The upper link of a parallelogram arm keeps the elbow upright. Its pins are 1,470 mm apart, and a threaded plug is welded into each end of the piece to be designed; the plugs' shoulders stand 68 mm from the pins, and their spigots reach 32 mm further in. The link pulls with up to 12.5 kN and, with the arm folded back, pushes with 8 kN. Near the column it dips into a notch 56 mm wide. The plugs have opposite threads, so a fitter turns the whole link to set the elbow plumb and needs a way to grip it. Closed hollows must be vented for welding. 40 a year, used indoors.

Push, not pull, decides the shape: a long slender bar has to resist buckling inside a 56 mm notch. A round tube does this best for its weight and looks the same however far it is turned. Tube of 42.4 x 4 mm leaves 6.8 mm each side in the notch. Over 1,470 mm it buckles at about 86 kN, ten times the 8 kN push.

Sawn to 1,334 mm, it meets both plugs' shoulders. One 8 mm hole crosses both walls, 100 mm from one end and so clear of the plug's spigot. It vents the tube during welding and later takes a tommy bar for turning the link. The hole costs 64 of 482 mm² of steel, and 12.5 kN then gives 30 MPa, so it does no harm.

The S355 tube is only sawn and drilled before it is welded to its plugs.

The model, in FreeCAD:

```python
"""Link tube."""

import FreeCAD as App
import Part
from FreeCAD import Vector

BOOM_L = 1470
VENT_D = 8  # in closed weldments; it also takes a tommy bar in the upper link
LINK_D = 42.4
LINK_WALL, PLUG_AT, PLUG_HEAD, PLUG_L = 4, 60, 8, 40


def round_tube(d, wall, long):
    outer = Part.makeCylinder(d / 2, long)
    bore = Part.makeCylinder(d / 2 - wall, long + 2, Vector(0, 0, -1))
    return outer.cut(bore)


LINK_TUBE_L = BOOM_L - 2 * (PLUG_AT + PLUG_HEAD)

tube = round_tube(LINK_D, LINK_WALL, LINK_TUBE_L)
vent = Part.makeCylinder(
    VENT_D / 2, 2 * LINK_D, Vector(-LINK_D, 0, PLUG_L + PLUG_AT), Vector(1, 0, 0)
)
tube = tube.cut(vent)  # a bar turns the link to set the elbow plumb

result = tube
Part.show(result)
```
